The front housing of a 250 V rail-mounted contactor, 200,000 a year. Depths run from the foot's back, heights from mid-rail, sideways from the centre.

- Outline: 35.8 wide, 41.5 up, 43 down; front part 45 high from depth 49.
- Rear housing: barbs 2.6 wide, 0.7 high, depth 9 to 12, at ±14.7, top and bottom. Its 1 mm wall at 2 parts the power terminals up to depth 40.2.
- Chassis, the frame inside: end walls up to depth 42.3, at heights ±24.7 to ±26.1, which the cover backs.
- Power screws: at -4 and 8, heights ±31.2, heads 8.5 wide, fronts at 35.3 when tight. Control screws: at -13.6, ±26.7, heads 5.5, fronts at 44.2. Drivers reach both; screws can't fall out.
- Wires enter above and below: power 7 mm thick, from depth 10.5; control 3 mm, from depth 30. Arc gas leaves there.
- Magnet: back at depth 60, at 2; a 4 mm pad, 9 by 20, presses on it.
- Handle: 5.7 wide, 5.3 high, at -8.8, moving from -8 to 1.9; 60 N at its stops. At 1.9, marked I, a lock 2.4 thick swings out of it to -13.1. The handle's spring, 2.8 wide at depth 61.1, rests against the cover at height 21.
- Status flag: seen at 15.3, height 3.2, through a clear window 2.8 wide, on a foot 4.8 high and 0.8 thick.

Fingers must not reach live metal.

The cover closes the works, guides tools and wires, and insulates. Flame-retardant PA6 does this and flexes enough to snap over the barbs. Injection moulding suits 200,000 a year; the front half draws forward, and slides form the wire mouths and snap windows.

Side walls are 1.2 mm. The driver holes run on as tubes, 6.5 and 5 mm in bore, so the 8.5 and 5.5 mm heads can't pass. They stop 1.4 and 1.1 mm in front of the tightened heads. Inner walls part the power terminals from the control terminals. Between the power terminals the rear housing's wall does the parting, and a short wall in the cover closes the space in front of it.

A framed nest locates the pad, and two ribs squeeze it from 4 to 3.1 mm, so the magnet stays seated. The handle's slot is 15.2 high: 5.3 of handle plus 9.9 of travel, so its ends are the stops. The lower end is the thinner, about 1.15 mm, and sees 60 / (5.7 × 1.15) = 9 MPa at 60 N. Vents behind the wire mouths send arc gas up and down. A 0.9 mm recess in the front takes a trim panel.

The model, in CadQuery:

```python
"""Cover."""

from math import radians, tan
import cadquery as cq

BOTH = (1, -1)
WALL = 1.2
DRAFT = 0.55
PLAY = 0.2
SLIP = 0.1
HALF, TOP, BOTTOM = 17.9, 41.5, -43  # two modules, DIN 43880
SHOULDER, NOSE, BROW, CROWN = 49, 22.5, 64.7, 66.7  # nose 45 high, DIN 43880
FRONT_R = (NOSE**2 / (CROWN - BROW) + CROWN - BROW) / 2
INSIDE, FLOOR, ROOF, CEILING = HALF - WALL, 6.5, SHOULDER - WALL, 64.2
SKIRT_X, SLANT_X, SLANT, NOTCH_Y, NOTCH_Z = 6.3, 27.3, 0.28, -10.65, 34
STEP_RISE = 0.35  # the seam's steps lean 3 to 5 degrees, where the cover's tool shuts steel on steel
SEAM_STEPS = [(35.2, NOTCH_Z - 0.1), (35.2, 31), (37.6, 30.8), (37.6, 29.3), (40.2, 29.1)]
SEAM_X, SEAM_GAP, COVER_PARTING = SEAM_STEPS[-1][0], 0.25, 25
BARB_X = 9
BARB_Y = 14.7
BARB_W = 2.6
BARB_L = 3
VENT_Y, VENT_Z, DIMPLE_X, DIMPLE_D = (13.3, 16.3), 27.8, 43.5, 1.4
FASCIA_T, FASCIA_Y, FASCIA_Z, NICK_Z = 0.9, 16.75, (-12.5, 22.3), -14.4
WINDOW_X, WINDOW_Y, WINDOW_Z, WINDOW, WINDOW_FOOT, SIGHT = 64.8, 15.3, 3.2, 2.8, 4.8, 2
MID, PITCH, SCREW_Z, SCREW_HOLE = 2, 12, 31.2, 6.5
POLES = (MID - PITCH / 2, MID + PITCH / 2)
COPPER = 2.5
DECK = 20
DECK_WALLS = 42.3
FIN_Z = 22.5
STRIP_X = DECK - COPPER
STRIP_W = 8
CAGE = dict(width=10, wall=1.5, length=9.6, window=10, apron=3.9, thread=5, pitch=0.8, opening=7, travel=6.6, raised=2.3)
LEG = 5
TRACK = 55
CORE_BACK = TRACK + LEG
PAD = (4, 9, 20)
PAD_SQUEEZE = 0.9
LEVER_Y = -8.8
LEVER_Z = -8
ON = 9.9
SLOT_W = 6.1
HANDLE_H = 5.3
HANDLE_X = 72.5
SLIDER_SPRING_X = 61.1
LEVER_SEATS = (3, 21)
LOCK_T = 2.4
COIL_Y = -13.6
COIL_Z = 26.7
COIL_HOLE = 5
TAG_X = 33
TAG_T = 1.2
POWER_SCREW, COIL_SCREW = (5, 12, 8.5, 3.3, (3.5, 2.75)), (3, 8, 5.5, 2, (2, 1.5))  # ISO 7048, ends to ISO 4753
SLIDER_SPRING = (2.8, LEVER_SEATS[1] - LEVER_SEATS[0])
TUBES = [(y, SCREW_Z, SCREW_HOLE, DECK + POWER_SCREW[1] + POWER_SCREW[3] + 1.4) for y in POLES]
TUBES += [(COIL_Y, COIL_Z, COIL_HOLE, TAG_X + TAG_T + COIL_SCREW[1] + COIL_SCREW[3] + 1.1)]


def span(middle, size):
    return middle - size / 2, middle + size / 2


def symmetric(points):
    """Half an outline, completed about its first axis."""
    return points + [(a, -b) for a, b in reversed(points)]


def facing(x, y=0, z=0):
    """The workplane at x[0] that looks toward x[1]."""
    return cq.Workplane(cq.Plane(origin=(x[0], y, z), xDir=(0, 1, 0), normal=(x[1] - x[0], 0, 0)))


def block(x, y, z, draft=0):
    """A rib or pocket that narrows from x[0] to x[1]."""
    return (
        facing(x, sum(y) / 2, sum(z) / 2)
        .rect(abs(y[1] - y[0]), abs(z[1] - z[0]))
        .extrude(abs(x[1] - x[0]), taper=draft)
    )


def peg(x, y, z, d, draft=0):
    """A peg or hole that narrows from x[0] to x[1]."""
    return facing(x, y, z).circle(d / 2).extrude(abs(x[1] - x[0]), taper=draft)


def profile(points, y):
    """An outline in x and z, extruded from y[0] to y[1]."""
    return cq.Workplane("XZ", origin=(0, y[0], 0)).polyline(points).close().extrude(y[0] - y[1])


def seam(gap=0):
    """The line on which base and cover meet, from top to bottom."""
    ends = []
    for s, z in ((1, TOP - WALL), (-1, -BOTTOM - WALL)):
        line = [(SKIRT_X - gap, z), (SLANT_X - SLANT * (z - NOTCH_Z), z - 0.2),
                (SLANT_X - SLANT * STEP_RISE, NOTCH_Z + STEP_RISE), *SEAM_STEPS]
        ends.append([(a + gap, s * (b + min(gap, SLIP))) for a, b in line])
    return ends[0] + ends[1][::-1]


def front_skin(depth, height, y, z):
    """A patch that follows the curved front, from a depth under it to a height over it."""
    return (
        cq.Workplane("XZ", origin=(CROWN - FRONT_R, 0, 0))
        .circle(FRONT_R + height)
        .circle(FRONT_R - depth)
        .extrude(y, both=True)
        .intersect(block((SHOULDER, HANDLE_X), span(0, 4 * y), z))
    )


def barrel(workplane, width, height):
    """The section of the handle's slot: straight sides and arched ends."""
    y, z = width / 2, height / 2 - 0.35
    return (
        workplane.moveTo(-y, -z)
        .threePointArc((0, -height / 2), (y, -z))
        .lineTo(y, z)
        .threePointArc((0, height / 2), (-y, z))
        .close()
    )


def lever_slot():
    """The slot, whose ends stop the handle, with the lock's notch at I."""
    x = (CEILING - 1, CEILING + 4)
    slot = barrel(facing(x, LEVER_Y, LEVER_Z + ON / 2), SLOT_W, HANDLE_H + ON).extrude(x[1] - x[0])
    return slot.union(block(x, span(LEVER_Y - SLOT_W / 2, 3.6), span(LEVER_Z + ON, LOCK_T + 2 * PLAY)))


rear, brow = SKIRT_X + SEAM_GAP, NOSE - 0.15
cover = (
    cq.Workplane("XZ")
    .moveTo(BROW, brow)
    .lineTo(SHOULDER, NOSE)
    .lineTo(SHOULDER, TOP)
    .lineTo(rear, TOP)
    .lineTo(rear, BOTTOM)
    .lineTo(SHOULDER, BOTTOM)
    .lineTo(SHOULDER, -NOSE)
    .lineTo(BROW, -brow)
    .threePointArc((CROWN, 0), (BROW, brow))
    .close()
    .extrude(HALF + 1, both=True)
)
cover = (
    cover.edges("|Y")
    .filter(lambda e: e.Center().x > SEAM_X and abs(abs(e.Center().z) - NOSE) > 0.1)
    .fillet(0.9)
)
lean = (HANDLE_X - COVER_PARTING) * tan(radians(DRAFT))
cover = cover.intersect(
    cq.Workplane("XY")
    .polyline(symmetric([(0, -HALF), (COVER_PARTING, -HALF), (HANDLE_X, lean - HALF)]))
    .close()
    .extrude(1 - BOTTOM, both=True)
)

# Notches for the coil wires
notch = [(-1, 0), (24, -0.24), (24, 11), (1.3 - 10 * SLANT, 11), (1.3, 1), (-1, 1)]
for s in BOTH:
    plane = cq.Plane(origin=(SLANT_X, NOTCH_Y, s * NOTCH_Z), xDir=(1, 0.01, 0), normal=(0.01, -1, 0))
    wire = cq.Wire.makePolygon([plane.toWorldCoords((x, s * z)) for x, z in notch], close=True)
    tool = cq.Solid.extrudeLinear(cq.Face.makeFromWires(wire), cq.Vector(0, -8, 0))
    cover = cover.cut(cq.Workplane(obj=tool))
cover = (
    cover.edges()
    .filter(lambda e: abs(e.Center().y) > INSIDE and e.Center().x > SHOULDER + 1)
    .fillet(0.4)
)
cover = (
    cover.edges()
    .filter(lambda e: e.Center().x > ROOF and abs(e.Center().z) > NOTCH_Z - 1 and e.Center().y < NOTCH_Y + 1)
    .fillet(0.8)
)

# Hollow
cover = cover.cut(profile(seam(SEAM_GAP), (-HALF - 1, HALF + 1)))
cover = cover.cut(block((COVER_PARTING, ROOF), (NOTCH_Y + WALL, INSIDE), (BOTTOM + 1.45, TOP - 1.45), DRAFT))
cover = cover.cut(block((COVER_PARTING, ROOF), (-INSIDE, 0), span(0, 2 * (NOTCH_Z - WALL)), DRAFT))
cover = cover.cut(
    block((COVER_PARTING, CEILING), (-INSIDE, INSIDE), span(0, 2 * NOSE - 2), DRAFT)
    .intersect(profile(symmetric([(SEAM_X, NOSE), (BROW - 2.3, NOSE), (CEILING, 14.5)]), (-HALF, HALF)))
)

# Screwdriver tubes, which keep the screws captive, the coil's vents, and two dimples in the side
for s in BOTH:
    for y, z, d, end in TUBES:
        cover = cover.union(peg((ROOF, end), y, s * z, d + 2, DRAFT))
        cover = cover.cut(peg((SHOULDER, end - 0.1), y, s * z, d, DRAFT))
    cover = cover.cut(block((SHOULDER, ROOF), VENT_Y, (s * (NOSE + 0.1), s * VENT_Z)))
cover = cover.cut(
    cq.Workplane("XZ", origin=(0, -HALF, 0))
    .pushPoints([(DIMPLE_X, s * COIL_Z) for s in BOTH])
    .circle(DIMPLE_D / 2)
    .extrude(-0.3)
)

# Walls that part the poles from the coil terminals, each other and the seam; ribs that back the chassis
for s, end in ((1, TOP - 0.9), (-1, BOTTOM + 0.9)):
    cover = cover.union(block((ROOF, DECK + SEAM_GAP), span(NOTCH_Y + 0.85, WALL), (s * (FIN_Z - 0.35), end), DRAFT))
    cover = cover.union(block((ROOF, DECK + SEAM_GAP), span(MID + PITCH, WALL), (s * (VENT_Z + PLAY), end), DRAFT))
    cover = cover.union(block((ROOF, SEAM_X + SEAM_GAP), span(MID, 1), (s * FIN_Z, s * 38), DRAFT))
    for y in POLES:
        rib_z = (s * FIN_Z, s * (SCREW_Z - SCREW_HOLE / 2 - 0.5))
        cover = cover.union(block((ROOF, DECK_WALLS + SEAM_GAP), span(y, 1), rib_z, DRAFT))

# Wire mouths, arc vents and snap windows
for z in (span(TOP, 3), span(BOTTOM, 3)):
    for y, side in zip(POLES, BOTH):
        cover = cover.cut(block((STRIP_X - CAGE["opening"] - PLAY, STRIP_X + 0.5), span(y, STRIP_W), z))
        cover = cover.cut(block((SKIRT_X, FLOOR + 1.5), span(y, 4), z))
        cover = cover.cut(block((BARB_X, BARB_X + BARB_L), span(side * BARB_Y, BARB_W + PLAY), z))

# Nest that pinches the core pad, and ribs that squeeze it so that it keeps the works seated
cover = cover.union(block((CEILING, CORE_BACK + 0.6), span(MID, PAD[1] + 2.3), span(0, PAD[2] + 2.3), DRAFT))
cover = cover.cut(block((CORE_BACK, CEILING), span(MID, PAD[1] - PLAY), span(0, PAD[2] - PLAY), DRAFT))
for s in BOTH:
    cover = cover.union(
        block((CEILING, CORE_BACK + PAD[0] - PAD_SQUEEZE), span(MID, PAD[1] + 1), span(s * PAD[2] / 4, 1))
    )

# Seat for the handle's spring
cover = cover.union(
    block((BROW - 1, SLIDER_SPRING_X - 1.8), span(LEVER_Y, SLIDER_SPRING[0] + 2.6), (LEVER_SEATS[1] - 2.5, NOSE - 1), DRAFT)
)
cover = cover.cut(
    block((TRACK, BROW - 2.1), span(LEVER_Y, SLIDER_SPRING[0] + 0.4), (0, LEVER_SEATS[1] + 0.05), DRAFT)
)

# Front
cover = cover.cut(front_skin(FASCIA_T, 1, FASCIA_Y + SLIP, (FASCIA_Z[0] - PLAY, NOSE + 1)))
cover = cover.cut(lever_slot())
cover = cover.cut(block((CEILING, CROWN), span(WINDOW_Y, SIGHT), span(WINDOW_Z, SIGHT)))
cover = cover.cut(
    block((WINDOW_X, CROWN), span(WINDOW_Y, WINDOW + 0.3), span(WINDOW_Z, WINDOW_FOOT + 1.2))  # the clear window's foot, with room for its gate's mark
)
for side in BOTH:
    cover = cover.cut(block((BROW + 0.6, CROWN), span(side * HALF, 2), span(NICK_Z, 0.6)))

result = cover
```
